- Houses the drive pulley of a belt-driven carriage and carries its gear motor.
- Datum: the pulley's axis and the face that meets the gearbox; depths run away from the motor.
- Gearbox: pilot 44 mm, four M4 screws on a 45 mm square.
- Pulley: 42 mm over its flanges, at 9 to 29 deep, hub to 30.5.
- Outer bearing: 12 x 28 x 8, at 30.5 to 38.5 deep. It fits tightly on the shaft; pressing it on takes up to 3 kN, which must not pass through its balls.
- Neck: meets the block 31 mm from the axis, with M4 screws at 4.5 and 33.5 deep, 13 each side, and 4 mm dowels at 38 deep, 20 each side.
- Belt: 15 wide, centred 19 deep; its two runs leave towards the neck, 19.4 each side of the axis.
- Belt force 300 N; paint mist and rain. 40 a year.

Three bores must share one axis, so they are cut in line from 6061-T6 plate. A 44 mm bore, 30.5 deep, centres the gearbox and clears the pulley's flanges by 1 mm. Next comes the bearing's seat, 27.99 mm for a light press. The shaft is then held on both sides of the pulley and doesn't overhang.

A 22 mm bore runs on through the back. Through it a sleeve can back the bearing's inner ring while a screw draws the shaft in, so the 3 kN stays between shaft and sleeve. A shoulder 3 mm wide and 3.5 thick still stops the outer ring. A cap closes the bore afterwards.

The block is 59 x 56 x 42 mm. Two ways of 20 x 8.6 mm let the belt out on the neck's side, with 2.5 mm at each of its edges. The neck's threads are 8 deep and end short of the main bore.

The model, in CadQuery:

```python
"""Pulley block. z is the pulley's axis, and points at the motor from the face that carries it."""

import cadquery as cq

PITCH = {3: 0.5, 4: 0.7, 5: 0.8, 6: 1.0, 8: 1.25, 10: 1.5, 12: 1.75}
LEAD_IN = 0.5
SLIP = 0.04  # play of a dowel, added to its hole
PRESS = 0.01  # the bearing's seat is so much under size, and a shoulder stops the bearing at the back
SIDES = (-1, 1)


def grid(dx, dy, x=0, y=0):
    """The four corners of a rectangle."""
    return [(x + i * dx / 2, y + j * dy / 2) for i in SIDES for j in SIDES]


BASE_START = -560
DRIVE_PLATE_T = 8
PULLEY_X = -644
PULLEY_R = 18.5
BELT_T = 1.7
BELT_WINDOW, BELT_RUNS = (20, 8.6), (-PULLEY_R - BELT_T / 2, PULLEY_R + BELT_T / 2)
NECK_L = 45
NECK_Y = (-19, 24)
NECK_BOLTS = grid(29, 26)
NECK_DOWELS, NECK_DOWEL = [(19, -20), (19, 20)], (4, 12)  # they line up the pulley with the belt
NECK_X = BASE_START - DRIVE_PLATE_T - NECK_L
HEAD_BACK, HEAD_H, HEAD_T, HEAD_BORE, HEAD_BORE_L, HEAD_BEARING = 28, 56, 42, 44, 30.5, (12, 28, 8)
HEAD_BOLTS = grid(45, 45)
ANVIL_BORE = 22


def tap(face, points, m, depth):
    """A blind thread, drilled two pitches deeper."""
    return (
        face.pushPoints(points)
        .hole(m, depth)
        .pushPoints(points)
        .hole(m - PITCH[m], depth + 2 * PITCH[m])
    )


def slab(size, corner, at=(0, 0, 0)):
    """A block with round upright corners, standing on at."""
    return (
        cq.Workplane("XY", origin=at)
        .box(*size, centered=(True, True, False))
        .edges("|Z")
        .fillet(corner)
    )


front, seat_end = NECK_X - PULLEY_X, HEAD_BORE_L + HEAD_BEARING[2]
bore_r, seat_r, anvil_r = HEAD_BORE / 2, (HEAD_BEARING[1] - PRESS) / 2, ANVIL_BORE / 2

# pulley bore, bearing seat and anvil bore, each with its lead-in
bores = (
    cq.Workplane("XZ")
    .polyline(
        [
            (0, 0),
            (bore_r + LEAD_IN, 0),
            (bore_r, -LEAD_IN),
            (bore_r, -HEAD_BORE_L),
            (seat_r + LEAD_IN, -HEAD_BORE_L),
            (seat_r, -HEAD_BORE_L - LEAD_IN),
            (seat_r, -seat_end),
            (anvil_r, -seat_end),
            (anvil_r, -HEAD_T + LEAD_IN),
            (anvil_r + LEAD_IN, -HEAD_T),
            (0, -HEAD_T),
        ]
    )
    .close()
    .revolve(360, (0, 0, 0), (0, 1, 0))
)

belt_windows = (
    cq.Workplane("YZ")
    .pushPoints([(run, NECK_Y[0]) for run in BELT_RUNS])
    .rect(BELT_WINDOW[1], BELT_WINDOW[0])
    .extrude(front)
    .edges("|X")
    .fillet(4.2)
)

block = slab((front + HEAD_BACK, HEAD_H, HEAD_T), 2, ((front - HEAD_BACK) / 2, 0, -HEAD_T)).cut(bores)
block = tap(block.copyWorkplane(cq.Workplane("XY")), HEAD_BOLTS, 4, 8)

neck_face = cq.Workplane("YZ", origin=(front, 0, 0))
block = tap(block.copyWorkplane(neck_face), [(z, y + NECK_Y[0]) for y, z in NECK_BOLTS], 4, 8)
block = (
    block.copyWorkplane(neck_face)
    .pushPoints([(z, NECK_Y[0] - y) for y, z in NECK_DOWELS])
    .hole(NECK_DOWEL[0] + SLIP, NECK_DOWEL[1] / 2 + 2)
)

result = block.cut(belt_windows)
```
